In a small crucible furnace, soft insulation 270.3 mm high stands between the hearth plate and the top plate. Four pillars must hold the top plate at exactly that height, so that the insulation carries nothing.

Datum is the furnace's axis and the hearth's upper face. The pillars stand at a radius of 183 mm, the first at 22.5° and the others every 90°. The hearth, 2.66 mm thick, has a 5.5 mm hole for an M5 x 10 screw from below. The top plate, also 2.66 mm, takes an M4 x 10 countersunk screw from above, flush. Insulation and folded plate edges leave a space 26 mm across round each pillar's axis.

Top plate, liner, full crucible and a fallen shutter weigh about 12 kg. Should two opposite pillars bear it all, each gets 60 N. I estimate up to 150 °C here, with traces of alkaline vapour. 48 a year.

Each pillar is a plain round bar with a thread in either end, turned from 304 stainless, which takes the heat and the vapour without paint. Its length of 270.3 mm sets the height of the top plate, so both ends are faced square.

The diameter is 9.5 mm. Buckling does not decide it: a bar this slender holds π² x 180,000 x 404 / 270² = 9.8 kN, against 60 N. The threads do, since an M5 leaves 2.3 mm of wall round it. The bar also stays 8 mm clear of the insulation.

The foot has M5 and the head M4. An M5 countersunk head would need 2.85 mm of depth, more than the 2.66 mm top plate has, so the smaller screw is right there. Both threads are 10 mm deep. The screws enter 7.3 mm and cannot run out of thread before they clamp.

The edges are chamfered 0.3 mm.

The model, in build123d:

```python
"""Top pillar. The origin is on the pillar's own axis, at its foot, which stands on the hearth's upper face.

CASING_H and HEARTH_H are the heights of the top plate's and the hearth's upper faces over the lower edge of the furnace's casing.
"""

from build123d import *

PAN = 2.66
PITCH, RUN_OUT = {3: 0.5, 4: 0.7, 5: 0.8, 6: 1, 8: 1.25, 10: 1.5, 12: 1.75}, 3  # a blind thread's core hole goes RUN_OUT pitches deeper
EDGE = 0.3
UP = (0, 0, 1)
DOWN = (0, 0, -1)
LOW = (Align.CENTER, Align.CENTER, Align.MIN)
CASING_H = 347
HEARTH_H = 74
PILLAR_D = 9.525


def at(point, way=UP):
    """The place whose z axis points along way."""
    return Plane(origin=point, z_dir=way).location


def boss(places, d, length, way=UP, mode=Mode.ADD):
    with Locations(*[at(p, way) for p in places]):
        Cylinder(d / 2, length, align=LOW, mode=mode)


def drill(places, d, depth, way=UP):
    boss(places, d, depth, way, Mode.SUBTRACT)


def tap(places, m, depth, way=UP):
    """A blind thread, and its core hole beyond it."""
    drill(places, m, depth, way)
    drill(places, m - PITCH[m], depth + RUN_OUT * PITCH[m], way)


O = [(0, 0, 0)]
length = CASING_H - PAN - HEARTH_H

with BuildPart() as p:
    boss(O, PILLAR_D, length)
    chamfer(p.edges().filter_by(GeomType.CIRCLE), EDGE)
    tap(O, 5, 10)
    tap([(0, 0, length)], 4, 10, DOWN)

result = p.part
```
